- Double-acting piston of a small air cylinder that also signals its position through the cylinder wall.
- Datum: the piston's rear end, on the bore axis.
- Bore 11.13 mm; air at up to 7 bar on either side, 68 N. Speed 127 mm/s.
- The chamber is 24.7 mm long and the stroke 12.7 mm. Stops outside the cylinder end the stroke, so the piston must never touch the end caps.
- Seals: two U-cups, 7.94 x 11.13 mm and 1.8 high, one facing each way.
- Rod at the front: #6-32 stud 6.4 long under a 4.76 mm shoulder, screwed in with anaerobic sealant.
- Magnet at the rear: 6 mm across, 3 thick, kept by a push-in star ring for a 1/4 in bore.
- Batch total: 1,200 a year.

Everything is round and on one axis, so the piston is turned, with lands, grooves, pocket and thread in one chucking. Aluminium 6061-T6 is light and lets the magnet's field reach the sensors outside.

The chamber less the stroke leaves 12 mm. At 11 mm long, the piston stays 0.5 mm off each cap. Its lands are 11 mm across, 0.065 mm clear of the bore, so the seals touch and the metal normally doesn't.

Each U-cup has a groove 2 mm wide, 0.2 mm more than its height, cut to 7.94 mm. End lands of 2.4 mm hold the seals in, and 2.2 mm remains between the grooves.

The magnet pocket is 6.35 mm across and 4 mm deep, which takes the magnet and its star ring. It leaves 0.8 mm of wall under the rear groove, the thinnest section. The #6-32 thread runs from the front into the pocket, and the 6.4 mm stud ends 0.6 mm short of it. This opens a way for air from one side of the piston to the other, so the sealant on the stud has to close the thread as well as lock it.

The model, in CadQuery:

```python
"""Piston."""

import cadquery as cq

INCH = 25.4
UNC6_D = 0.138 * INCH  # 6-32 UNC
MOUTH = 0.15  # countersink of the holes in outer faces, a side
LEAD_IN = 0.3  # lead-in of hidden bores and of what goes into them
BORE_D = 11.13
CUP_D = 7.94
CUP_GROOVE_W = 2
PISTON_D, PISTON_L, PISTON_LAND = 11, 11, 2.4
POCKET_D = 6.35
POCKET_DEPTH = 4
PISTON_CUP_Z = (PISTON_LAND, PISTON_L - PISTON_LAND - CUP_GROOVE_W)


def groove_ring(outer_d, inner_d, z, width):
    """The ring that cuts a groove round the z axis, from z up."""
    return (
        cq.Workplane("XY", origin=(0, 0, z))
        .circle(outer_d / 2)
        .circle(inner_d / 2)
        .extrude(width)
    )


piston = (
    cq.Workplane("XY")
    .circle(PISTON_D / 2)
    .extrude(PISTON_L)
    .edges("%CIRCLE")
    .chamfer(LEAD_IN)
)
for z in PISTON_CUP_Z:
    piston = piston.cut(groove_ring(BORE_D, CUP_D, z, CUP_GROOVE_W))

piston = (
    piston.faces("<Z")
    .workplane()
    .circle(POCKET_D / 2)
    .cutBlind(-POCKET_DEPTH)
    .faces("<Z")
    .edges(cq.selectors.RadiusNthSelector(0))
    .chamfer(LEAD_IN)
)
piston = (
    piston.faces(">Z")
    .workplane()
    .hole(UNC6_D)
    .faces(">Z")
    .edges(cq.selectors.RadiusNthSelector(0))
    .chamfer(MOUTH)
)

result = piston
```
